Along the foot of an armchair's padded arm runs a member that spaces a 9 mm plywood panel from the seat box and is clamped between them by two M8 bolts. From the rear bolt, 40 mm above the arm's underside, the other bolt is 145 mm ahead; at the underside the arm's front post begins 240 mm ahead and leans forward 11°, and the panel ends 170 mm behind and leans back 16°. The gap to fill is 25 mm, the seat box beside it is 90 mm high, the bolts' T-nuts have 10 mm barrels that pass 2 mm through the panel, and a push of 300 N outward near the arm's front, 280 mm up, tries to peel the panel off. Left and right arms together take 4,000 a year.

The push tips the arm about this rail's lower edge, so the bolts, 40 mm above it, pull with 300 x 280 / 40 = 2.1 kN between them. The rail mostly spaces and spreads that clamping, which pine does at low cost.

I saw it from 70 x 25 mm stock, which leaves 25 mm of wood above the bolt holes. The ends are mitred at 11° and 16° to meet the post and follow the arm's rear, and the length at mid-height is 427 mm. The bolt holes are 10 mm, so the T-nut barrels can enter.

Peeling starts at the front end. Two 2.6 mm pilot holes, 20 mm from that end and 15 and 55 mm up, take screws through the panel in case the glue opens. They go right through, so one rail suits either arm.

CAD program (CadQuery, mm):

```python
"""Arm bottom rail. The origin is in the middle of its front end; +x is up in the chair, and +z runs to the rear."""

import math
import cadquery as cq

BACK_X, RAKE = 194, 16  # foot of the back frame's rear face, and its lean
FRONT_RAKE = 11  # lean of the fronts of arms and seat
TIMBER = 25
T_NUT_D = 10
ARM_X = -304
ARM_INSET = 23
BATTEN_W = 40
ARM_RAIL_H = 70
PINE_PILOT = 2.6
ARM_BOLT_X = (-145, 0)
ARM_BOLT_Z = 40
PANEL_SCREW_END = 20
PANEL_SCREW_Z = (15, 55)


def tan(degrees):
    return math.tan(math.radians(degrees))


def cos(degrees):
    return math.cos(math.radians(degrees))


def arm_front(z, inset=0):
    return ARM_X - z * tan(FRONT_RAKE) + inset / cos(FRONT_RAKE)


def arm_rear(z, inset=0):
    return BACK_X + z * tan(RAKE) - inset / cos(RAKE)


# The rail stands along z, with its height along x and its ends mitred about y
x = ARM_RAIL_H / 2
front = arm_front(x, ARM_INSET + BATTEN_W)
length = arm_rear(x, ARM_INSET) - front
start, end = tan(-FRONT_RAKE), tan(RAKE)

ARM_BOLTS = [(ARM_BOLT_Z - x, bolt_x - front) for bolt_x in ARM_BOLT_X]
PANEL_SCREW_HOLES = [(z - x, arm_front(z, ARM_INSET + BATTEN_W + PANEL_SCREW_END) - front) for z in PANEL_SCREW_Z]

result = (
    cq.Workplane("XZ")
    .polyline([(-x, -x * start), (x, x * start), (x, length + x * end), (-x, length - x * end)])
    .close()
    .pushPoints(ARM_BOLTS)
    .circle(T_NUT_D / 2)
    .pushPoints(PANEL_SCREW_HOLES)  # right through, to suit either arm
    .circle(PINE_PILOT / 2)
    .extrude(TIMBER / 2, both=True)
)
```
